- Closes the wedge between a cart's mast and the tilted head on top, round a camera that watches the floor ahead.
- Datum: the mast's front face, at the lower edge of a notch 128 mm wide that runs up from there. The mast is 150 mm wide.
- The head's underside runs from 7 mm ahead and 22 up to 56 ahead and 45 up. From its rear end the head's back rises toward the mast, to a plate whose lower edge is 2 mm ahead and 34 up.
- Camera: 80 mm wide, 20 high. Its front is centred 25 mm ahead and 13 up, looking forward and 42° down. It sees 79 x 63°.
- A dark window of 116 x 36 x 1.5 mm covers the view from outside.
- The camera has its own holder, and is put in from the front, through the wedge, before the window is glued on. The wedge takes only knocks and a hand's pull, about 80 N.
- In plain sight, wiped with wet cloths. 300 a year.

The window should lie square to the camera's view, so the face leans 42°, its outside 2.5 mm ahead of the lenses. It is 72.2 mm long: it starts 16 mm below the notch, where its inner edge meets the mast, and ends just under the head. If it started 2.2 mm further up its slope, its lower edge would stop 1.5 mm short of the mast and only the cheeks would touch. That slit would be as wide as the sheet is thick: too wide for a neat weld, and open to dirt and water if left.

I fold it from 1.5 mm DC01, with a cheek back along each side. The cheeks stiffen the face and close the wedge. At 146 mm overall they land on the strips of mast beside the notch, 2 mm inside the mast's edges, which leaves room for a weld. Their top edges follow the head's underside.

The opening is 104 x 26 mm. It leaves 12 mm beside the camera and 3 mm above and below, more than the view spreads over 2.5 mm, and gives the window a gluing border of 6 and 5 mm.

The wedge is laser cut, folded, welded to the mast and coated white with it, so no joint shows.

The model, in build123d:

```python
"""Chin. The wedge under the head: a sloping face, and two cheeks that reach back to the mast.

The origin is on the face's outside, 2.2 mm up from the middle of its lower edge: 15 mm below the brief's datum and 2.6 ahead of it.
x runs across, y up the face and z square out of it. MAST_FRONT, CHIN_Z and HEAD_AT are places in the cart, with y toward its tail and z up from the floor.
"""

import math
from build123d import *

def sin(degrees):
    return math.sin(math.radians(degrees))


def cos(degrees):
    return math.cos(math.radians(degrees))


THIN = 1.5
MAST_FRONT = -324
CHIN_W, CHIN_L, CHIN_Z, CHIN_LEAN = 146, 70, 915, 42
CHIN_OPENING = (104, 26)
CHIN_EYE = 36
CHIN_FOOT = 2.2  # the face runs on this far below the origin, so that its inner edge meets the mast
HEAD_AT, HEAD_LEAN = (0, -347, 1047), 25
HEAD_H = 158
HEAD_D = 54
HEAD_PLATE_Y = (-66, 55)
HEAD = Plane(HEAD_AT, x_dir=(1, 0, 0), z_dir=(0, -cos(HEAD_LEAN), sin(HEAD_LEAN)))
CHIN = Plane((0, MAST_FRONT - 3.5 * cos(CHIN_LEAN), CHIN_Z), x_dir=(1, 0, 0), z_dir=(0, -cos(CHIN_LEAN), -sin(CHIN_LEAN)))


def point(place, x=0, y=0, z=0):
    return (place * Pos(x, y, z)).position


def rounded(plane, *corners):
    """A polygon of (u, v) or (u, v, radius) corners."""
    with BuildSketch(plane) as outline:
        with BuildLine():
            Polyline(*(corner[:2] for corner in corners), close=True)
        make_face()
        for u, v, radius in (corner for corner in corners if len(corner) == 3):
            fillet(outline.vertices().sort_by_distance((u, v, 0))[0], radius)
    return outline.sketch


def folded(plane, t, *middle):
    """Section of a sheet of thickness t along its middle line, bent to an inner radius of t."""
    spots = [Vector(*spot) for spot in middle]
    ways = [(b - a).normalized() for a, b in zip(spots, spots[1:])]
    faces = {1: [], -1: []}
    for spot, before, after in zip(spots, ways[:1] + ways, ways + ways[-1:]):
        mitre = Vector(0, 0, 1).cross(before + after) * (t / 2 / (1 + before.dot(after)))
        turn = before.cross(after).Z
        for side, corners in faces.items():
            corner = spot + mitre * side
            corners.append((corner.X, corner.Y, t if turn * side > 0 else 2 * t) if abs(turn) > 1e-6 else (corner.X, corner.Y))
    return rounded(plane, *faces[-1], *faces[1][::-1])


x, head = (CHIN_W - THIN) / 2, HEAD.location
heel, crook = point(head, 0, -HEAD_H / 2, -HEAD_D - 0.5), point(head, 0, HEAD_PLATE_Y[0] - 1, -HEAD_D - 0.5)
cheek = [CHIN.to_local_coords(spot) for spot in (heel, crook, Vector(0, MAST_FRONT, crook.Z - 1))]
with BuildPart() as chin:
    extrude(folded(Plane.XZ.offset(CHIN_FOOT), THIN, (-x, -CHIN_L), (-x, -THIN / 2), (x, -THIN / 2), (x, -CHIN_L)), CHIN_FOOT + CHIN_L, dir=(0, 1, 0))
    extrude(rounded(Plane.YZ, (-CHIN_FOOT, CHIN_FOOT * sin(CHIN_LEAN) / cos(CHIN_LEAN) - 3.5), (-CHIN_FOOT, 0), (CHIN_L, 0), (CHIN_L, -3.5), *((spot.Y, spot.Z) for spot in cheek)), CHIN_W, both=True, mode=Mode.INTERSECT)
    with BuildSketch(Plane((0, CHIN_EYE, 0))):
        RectangleRounded(*CHIN_OPENING, 3)
    extrude(amount=-THIN, mode=Mode.SUBTRACT)

result = chin.part
```
